Keeps the coils of a 380 V motor off the end of its steel stator, and holds their turns while they are wound.

- Datum: the stack's end face z = 0, on the axis.
- Stack: bore 102, outside 165; twelve teeth 15 wide, 30° apart, bare from radius 54 to the yoke at 72.5.
- Slot liners stand 2.5 out of the stack.
- Coil on each tooth: 41 turns of two 1.06 mm wires, wound under tension between radii 54 and 72, building up to 10.5 high at the outer end.
- A rotor 100.8 across turns inside.
- Free room: inside a 163 bore, and 17 along the axis.
- Winding near 115 °C; varnished afterwards.
- 6,000 a year.

Twelve saddles in exact places, with walls to guide the wire, call for one moulding. PBT-GF30 V0 is stiff enough for the wire's pull and flame-retardant. The back that lies on the stack is flat, so the mould parts there, and the cheeks rise from it with 1° of draft.

Each saddle is 15 wide, like its tooth, and 4 thick, which puts the wire 1.5 beyond the end of the liners. Its upper edges are rounded 1.5 so that the first turns don't kink or cut their enamel.

Cheeks 2.2 thick stop the coil at both ends. They are 15 high: the saddle and the full build come to 14.5. The outer cheek is 30 wide, the inner one 22, as the coil is thinner there. The inner cheek starts at radius 51.5, half a millimetre behind the stator's bore, clear of the rotor. A rim 160 across joins the twelve.

The model, in build123d:

```python
"""End insulator. Lies on the stack at z = 0: a saddle on each tooth, with a cheek at each end to hold the coil."""

import math
from build123d import *

DRAFT = 1
STATOR_BORE = 102
SLOTS = 12
TOOTH_W = 15
YOKE_R = 72.5
HALF_SLOT = 180 / SLOTS
LINER_T = 0.3
INSULATOR_D, INSULATOR_T, INSULATOR_H, INSULATOR_WALL, CHEEK_W = 160, 4, 15, 2.2, 30
INSULATOR_EDGE_R, INSULATOR_ROOT_R = 1.5, 0.6
COIL_R = (54, YOKE_R - LINER_T)
OUTWARD = (Align.MIN, Align.CENTER)

inner = STATOR_BORE / 2 + 0.5
with BuildPart() as tooth:
    with BuildSketch(Plane.YZ.offset(inner + 1)) as saddle:
        Rectangle(TOOTH_W, INSULATOR_T, align=(Align.CENTER, Align.MIN))
        fillet(saddle.vertices().group_by(Axis.Y)[-1], INSULATOR_EDGE_R)
    extrude(amount=YOKE_R - inner)
    with BuildSketch():
        Circle(inner + INSULATOR_WALL)
        Circle(inner, mode=Mode.SUBTRACT)
        Rectangle(YOKE_R, TOOTH_W + 7, align=OUTWARD, mode=Mode.INTERSECT)
        with Locations((YOKE_R + 0.1, 0)):
            Rectangle(INSULATOR_WALL, CHEEK_W, align=OUTWARD)
    extrude(amount=INSULATOR_H, taper=DRAFT)
    fillet([e for e in tooth.edges(Select.NEW) if e.center().X < COIL_R[0] and e.center().Z > 0], INSULATOR_ROOT_R)
with BuildPart() as insulator:
    with BuildSketch():
        Circle(INSULATOR_D / 2)
        RegularPolygon(YOKE_R, SLOTS, major_radius=False, rotation=HALF_SLOT, mode=Mode.SUBTRACT)
    extrude(amount=INSULATOR_T)
    with PolarLocations(0, SLOTS):
        add(tooth.part)
    roots = insulator.edges().filter_by_position(Axis.Z, INSULATOR_T - 0.01, INSULATOR_T + 0.01).filter_by(GeomType.LINE)
    fillet([e for e in roots if math.hypot(e.center().X, e.center().Y) > YOKE_R + INSULATOR_WALL - 0.1], INSULATOR_ROOT_R)

result = insulator.part
```
